We need a fixed axle for a small gear unit in the saddle of a gear hobbing machine, turned only by hand when the depth of cut is set. The iron wall that holds the axle is 35 mm thick and bored 16 mm. On its front stands the gear unit, also bored 16 mm, its bore reaching from 0.1 to 49 mm off the wall; its bevel teeth always push it toward the wall. Those teeth load it sideways with about 500 N at 47 mm from the wall (10 N m on a mean radius of 21 mm), and its spur pinion with 270 N at 12 mm. The gear unit is held in place first, and the axle comes through the wall from behind, where 103 mm is free. Oil reaches it, and 120 are wanted each year.

The axle is a cantilever that has to be pushed through its own seat from behind. A headed pin does it, turned from C45 bar in one piece.

The front 48 mm is 15.95 mm in diameter, so it slides through the 16 mm wall and gives the gear 0.05 mm of running play. The next 35 mm, the wall's full thickness, is 16.03 mm and presses in. A 24 mm head, 4 mm thick, stops on the back of the wall and sets the depth. At 87 mm overall it fits the 103 mm behind the wall.

Bending is greatest at the wall: 500 x 47 + 270 x 12 = 26,700 N mm, which gives 32 x 26,700 / (π x 15.95³) = 67 MPa. C45 takes that without hardening, and hand turning wears it little.

The free end has no clip or thread, as the bevel teeth keep the gear against the wall.

The part in CadQuery (millimetres):

```python
"""Radial stud, along z: z = 0 is the wall's front face, the gear runs on the length below it, and the head is at the top, behind the wall."""

import cadquery as cq

PRESS = 0.03
RUN = 0.05
DIAL_X = 1652
NUT_WALL_X = (1720, 1755)

start = DIAL_X + 20 - NUT_WALL_X[0]

result = (
    cq.Workplane("XY", origin=(0, 0, start))
    .circle((16 - RUN) / 2)
    .extrude(-start)
    .faces(">Z")
    .workplane()
    .circle((16 + PRESS) / 2)
    .extrude(35)
    .faces(">Z")
    .workplane()
    .circle(24 / 2)
    .extrude(39 - 35)
    .faces("<Z or >Z")
    .edges()
    .chamfer(0.5)
)
```
